- Four of these hold a delivery robot's upper deck above its base plate, across an open slot through which a laser scanner looks out.
- Heights above the floor: base plate top 42 mm, deck underside 219 mm.
- Two M6 countersunk screws enter each end, 26 mm apart fore and aft, and reach 14 mm in.
- On the way up each post passes openings of 21 × 41 mm, long side fore and aft, in two plastic covers.
- The rear pair also holds the suspension dampers. An M6 shoulder bolt with 11 mm of thread enters the outer side face, 152 mm above the base plate and 13 mm ahead of the post's middle. The damper's eye is centred 12.5 mm off that face.
- Loads: the loaded robot weighs 932 N, shared by four; each damper spring pushes with up to 200 N.
- Indoors, dry. 16,000 a year.

At 16,000 a year the cheapest post is a length of extrusion that needs only sawing, drilling and tapping. I use 6063-T6, 20 × 40 mm, cut to 219 − 42 = 177 mm.

- The section has two 5 mm ports 26 mm apart, which are tapped M6 for 20 mm at both ends. Two screws at each end also stop the post from turning.
- A 16 × 12 mm hollow between the ports saves metal.
- The damper's M6 thread runs right across the 20 mm thickness, beside the hollow. It crosses one of the ports, so the bolt holds in the 7.5 mm of metal outside that port. It sits at 152 mm, just below the end of the upper screw's thread.
- All four posts get this cross hole, so there is one part to make and no way to mix them up.

Stress is small. The spring's 200 N acts 22.5 mm from the post's middle, and the section is weakest at the cross hole: 200 × 22.5 / 2,030 = 2.2 MPa. The screws and the covers' openings set the section, not strength.

CAD program (build123d, mm):

```python
"""Post. Carries the deck across the lidar slot; the rear pair also holds the dampers.

It stands on z = 0, the top of the base plate; the robot's front is toward -x.
"""

import math
from build123d import *

WALL = 3
SKIRT_Z = 33
SLOT_TOP = 215.5
PLATE_Z = SKIRT_Z + WALL
PLATE_T = 6
PLATE_TOP = PLATE_Z + PLATE_T
FLOOR_T = 3.5
DECK_Z = SLOT_TOP + FLOOR_T
UPRIGHT = (40, 20)
UPRIGHT_VOID = (16, 12)
UPRIGHT_PORT = 13
POST_AT = ((32, -105), (120, 64))
DAMPER_HIGH = (POST_AT[1][1] - UPRIGHT_PORT, 194)


def tan(degrees):
    return math.tan(math.radians(degrees))


def rod(start, way, length, d, draft=0):
    """A round boss or hole, d across at its start; with draft it widens as it goes."""
    plane = Plane(start, z_dir=way)
    return Solid.make_cone(d / 2, d / 2 + length * tan(draft), length, plane) if draft else Solid.make_cylinder(d / 2, length, plane)


UP = (0, 0, 1)
DOWN = (0, 0, -1)
BACK = (0, 1, 0)


def profile_bar(length, cross_d, cross_places):
    """A length of the 20 x 40 profile, tapped M6 at both ends, and tapped right across."""
    with BuildPart() as part:
        with BuildSketch():
            RectangleRounded(*UPRIGHT, 2)
            RectangleRounded(*UPRIGHT_VOID, 2, mode=Mode.SUBTRACT)
            with GridLocations(2 * UPRIGHT_PORT, 0, 2, 1):
                Circle(2.5, mode=Mode.SUBTRACT)
        extrude(amount=length)
        add([rod((x, 0, z), way, 20, 6) for x in (UPRIGHT_PORT, -UPRIGHT_PORT) for z, way in ((0, UP), (length, DOWN))], mode=Mode.SUBTRACT)
        add([rod((x, -UPRIGHT[1] / 2, z), BACK, UPRIGHT[1], cross_d) for x, z in cross_places], mode=Mode.SUBTRACT)
    return part.part


POST_BAR = (DECK_Z - PLATE_TOP, 6, [(-UPRIGHT_PORT, DAMPER_HIGH[1] - PLATE_TOP)])

result = profile_bar(*POST_BAR)
```
